This part joins a front leg of our folding powered chair to the steel stem that its caster turns under. Take its lower face as zero; there it stands on a spacer ring, 15.1 × 20 mm. The stem, 15.92 mm thick, runs right through and has an M5 cross thread at 48 mm. The leg is an oval 6061 tube, 55 deep and 32 wide. It comes from behind, rising rearward at 16.5 degrees, and its axis meets the stem's at 32.5 mm.

At 82 mm the leg rest's sleeve, 26 mm across, sits on top. It has a slot 8.2 wide and 6.5 deep across its lower face. It must lock in two positions half a turn apart, square to the M5 thread, and come free when lifted 7 mm. The caster pushes up with about 400 N, 52 mm behind the stem when the chair drives forward; a footplate carries 300 N, 280 mm from the stem. Outdoor use; 6,000 a year.

The stem needs a long, straight bore, and the leg needs something it can be welded to, so this is a turned piece of 32 mm 6061-T6 bar. The bore is reamed to 16 mm after welding, because the heat pulls it out of true.

The footplate's moment is 300 × 280 = 84 N·m. The caster's, 400 × 52 = 21 N·m, tips the stem the same way, which makes 105 N·m. Over 82 mm of bore the peak pressure is about 6 × 105,000 / (16 × 82²) = 5.9 MPa, which is little. The wall is 8 mm. The full diameter runs to 71 mm, past the top of the leg's joint, then tapers to the sleeve's 26 mm.

Two dogs, 8 mm wide and 6 high, are milled on top, opposite each other, so the same slot fits at both positions. They are lower than the slot is deep, so the sleeve lands on the flat ring and not on them. A 7 mm lift clears them by 1 mm. A 5.2 mm hole in one wall lets an M5 screw reach the stem's thread.

The part in CadQuery (millimetres):

```python
"""Caster socket. Two dogs on its top lock the leg rest, swung back or forward.
Heights are from the floor: the lower face, the brief's zero, is at z = 236."""

import cadquery as cq

SOCKET_D, SOCKET_Z, SOCKET_SCREW_Z = 32, (236, 307, 318), 284
STEM_D = 16
SWIVEL_D = 26
DOG_WIDE = 8
DOG_HIGH = 6

low, shoulder, top = SOCKET_Z

dogs = (
    cq.Workplane("XY", origin=(0, 0, top))
    .circle(SWIVEL_D / 2)
    .extrude(DOG_HIGH)
    .intersect(cq.Workplane("XY", origin=(0, 0, top)).rect(SOCKET_D, DOG_WIDE).extrude(DOG_HIGH))
)

screw_hole = cq.Workplane("XZ", origin=(0, 0, SOCKET_SCREW_Z)).circle(5.2 / 2).extrude(-SOCKET_D)

socket = (
    cq.Workplane("XZ")
    .polyline([(0, low), (SOCKET_D / 2, low), (SOCKET_D / 2, shoulder), (SWIVEL_D / 2, top), (0, top)])
    .close()
    .revolve(360, (0, 0, 0), (0, 1, 0))
    .union(dogs)
    .cut(cq.Workplane("XY", origin=(0, 0, low)).circle(STEM_D / 2).extrude(top + DOG_HIGH - low))
    .cut(screw_hole)
)

result = socket
```
